Half of a jaw coupling, through which a reducer drives the pulley shaft of a linear axis.
- Mates with a standard size 14 curved-jaw spider, 30 mm across, and the other half, with 13 mm between the hubs. The spider has crowned legs.
- Shaft end: a flat face 30 mm in diameter with a 13 H7 bore 4 mm deep. On a 20 mm circle it has three M4 threads, 6 mm deep and 120° apart, and midway between two of them a 3 mm dowel that stands out 4 mm.
- Works inside a 47 mm bore and may not stand more than 16 mm off the shaft's face, where the reducer's bracket begins.
- 12.7 N·m lasting, 20 N·m peak, up to 920 rpm.
- 300 a year.

There is no room for a clamping hub in 16 mm, so the jaws stand on a thin disc that is screwed to the shaft's face. The disc is 3.5 mm and the jaws 11.5 mm, 15 mm in all. The three M4 button heads sink 2.2 mm into the gaps between the jaws, level with the floor and clear of the spider.

At 3 N·m each screw clamps with about 3.75 kN. Three of them at 10 mm radius, with friction of 0.15, hold 17 N·m, more than the lasting torque. The dowel helps at the peaks. It is longer than the disc is thick, so its slot lies under a jaw. The slot runs radially, so that the 12.98 mm pilot alone centres the hub.

Jaw flanks are hollowed by 0.3 mm for the crowned legs. I choose 7075-T6 for the thin floor under the screw heads. The hub is turned, then the jaws and the slot are milled.

The model, in CadQuery:

```python
"""Coupling hub. Half of a curved-jaw coupling; its back lies on z = 0. The pilot alone centres it; the dowel clocks it in a radial slot under the jaw on +x."""

import math
import cadquery as cq

SLOT_RUN = 1
CLEAR = {4: 4.5, 5: 5.5, 6: 6.6}  # ISO 273 clearance holes
HUB_D, HUB_T, HUB_BORE, HUB_PILOT, HUB_PILOT_L, HUB_PLAY = 30, 3.5, 10, 13, 3, 0.02
JAWS = 3
JAW_L = 11.5
JAW_ROOT = 7.5
JAW_ARC = 34
JAW_HOLLOW = 0.3
HUB_CIRCLE, HUB_CBORE, HUB_CBORE_DEPTH = 20, 8, 2.2
HUB_PIN_D = 3
HUB_PIN_IN_HUB = 4


def polar(r, degrees):
    return r * math.cos(math.radians(degrees)), r * math.sin(math.radians(degrees))


def pin_slot(d, depth):
    """The room of a milled slot along x for a dowel, with its lead-in."""
    lead_in = cq.Workplane("XY").slot2D(d + SLOT_RUN + 0.6, d + 0.6).extrude(0.3, taper=45)
    return cq.Workplane("XY").slot2D(d + SLOT_RUN, d).extrude(depth).union(lead_in)


def hub_screws(turn=0):
    return [polar(HUB_CIRCLE / 2, turn + 360 / JAWS * (k + 0.5)) for k in range(JAWS)]


def jaw_flank(angle, side):
    """Root, middle and rim of a jaw's flank, hollow for the spider's crowned legs."""
    middle = (JAW_ROOT + HUB_D / 2) / 2
    return [polar(r, angle + side * (JAW_ARC / 2 - math.degrees(hollow / r))) for r, hollow in ((JAW_ROOT, 0), (middle, JAW_HOLLOW), (HUB_D / 2, 0))]


pilot, top = (HUB_PILOT - HUB_PLAY) / 2, HUB_T + JAW_L
left, right = jaw_flank(0, 1), jaw_flank(360 / JAWS, -1)
gap = (
    cq.Workplane("XY", origin=(0, 0, HUB_T))
    .moveTo(*left[0])
    .threePointArc(left[1], left[2])
    .lineTo(*polar(HUB_D, JAW_ARC / 2))
    .lineTo(*polar(HUB_D, 360 / JAWS - JAW_ARC / 2))
    .lineTo(*right[2])
    .threePointArc(right[1], right[0])
    .lineTo(*polar(HUB_BORE / 4, 180 / JAWS))
    .close()
    .extrude(JAW_L)
)
hub = (
    cq.Workplane("XZ")
    .polyline([(HUB_BORE / 2, -HUB_PILOT_L), (pilot - 0.3, -HUB_PILOT_L), (pilot, 0.3 - HUB_PILOT_L), (pilot, 0), (HUB_D / 2, 0),
               (HUB_D / 2, top), (JAW_ROOT, top), (JAW_ROOT, HUB_T), (HUB_BORE / 2, HUB_T)])
    .close()
    .revolve(360, (0, 0, 0), (0, 1, 0))
)
for k in range(JAWS):
    hub = hub.cut(gap.rotate((0, 0, 0), (0, 0, 1), 360 / JAWS * k))
hub = (
    hub.copyWorkplane(cq.Workplane("XY", origin=(0, 0, HUB_T)))
    .pushPoints(hub_screws())
    .cboreHole(CLEAR[4], HUB_CBORE, HUB_CBORE_DEPTH, HUB_T)
)
hub = hub.cut(pin_slot(HUB_PIN_D + HUB_PLAY, HUB_PIN_IN_HUB + 0.5).translate((HUB_CIRCLE / 2, 0, 0)))

result = hub
```
